Pins are fitted into a valve body through holes in its pressure wall. Each hole end needs a removable closure that also keeps the pin in. Depths are from a 15 mm spot face.

- Thread in the body: M8 × 1, full for 11 mm.
- Seal: an O-ring, 9 × 1.5 mm, in a recess 12 mm across and 1.2 mm deep.
- Pin: 104.5 mm long, lying loose between two closures whose spot faces are 126 mm apart. It must keep at least 1 mm of end play in total.
- The next closure is 17.5 mm away, centre to centre; a socket must fit over either.
- Test pressure 24 bar; pump vibration; water at up to 80 °C.
- Volume: 12,000 a year.

At 12,000 a year, cold heading from 304 wire with a rolled thread wastes little metal.

The 14 mm collar bridges the 12 mm recess and seats on the spot face, so the squeeze on the O-ring is set by the recess and not by the fitter's arm. It is 1.9 times the 7.35 mm neck, an easy upset. The thread stops 1 mm short of the collar, where rolling can't reach.

A 10 mm shank ends inside the 11 mm of full thread, so the collar always seats first. Two such plugs leave 106 mm between them, and the pin keeps 1.5 mm of play.

Pressure pushes with only 2.4 × π × 12² / 4 = 270 N. Tightening to 5 N m clamps with about 5,000 / (0.2 × 8) = 3,100 N, and threadlocker guards against vibration. The hexagon is 10 mm across flats, which leaves room for a socket beside the next plug.

CAD program (FreeCAD, mm):

```python
"""Plug."""

import math
import FreeCAD as App
import Part
from FreeCAD import Vector

PLUG_AF = 10
HEAD_H = 3.2
HEAD_CHAMFER = 0.5
COLLAR_D, COLLAR_H = 14, 2.2
THREAD_D, THREAD_PITCH = 8, 1  # M8 x 1
SHANK_L, POINT_CHAMFER = 10, 0.6
NECK_D = THREAD_D - 0.65 * THREAD_PITCH

corner = PLUG_AF / math.sqrt(3)

# Shank, neck and collar
point = Part.makeCone(THREAD_D / 2 - POINT_CHAMFER, THREAD_D / 2, POINT_CHAMFER, Vector(0, 0, -SHANK_L))
shank = Part.makeCylinder(
    THREAD_D / 2, SHANK_L - POINT_CHAMFER - THREAD_PITCH, Vector(0, 0, POINT_CHAMFER - SHANK_L)
)
neck = Part.makeCylinder(NECK_D / 2, THREAD_PITCH, Vector(0, 0, -THREAD_PITCH))
collar = Part.makeCylinder(COLLAR_D / 2, COLLAR_H)

# Hexagon head
corners = [
    Vector(corner * math.cos(math.radians(a)), corner * math.sin(math.radians(a)), COLLAR_H)
    for a in range(0, 360, 60)
]
hexagon = Part.Face(Part.makePolygon(corners + corners[:1]))
head = hexagon.extrude(Vector(0, 0, HEAD_H))

# Conical chamfer on the head, its slope carried on past the corners
chamfer_r = PLUG_AF / 2 - 0.1
outer_r = chamfer_r + (corner - chamfer_r) * HEAD_H / HEAD_CHAMFER
head = head.common(Part.makeCone(outer_r, chamfer_r, HEAD_H, Vector(0, 0, COLLAR_H)))

result = collar.multiFuse([neck, shank, point, head]).removeSplitter()
Part.show(result)
```
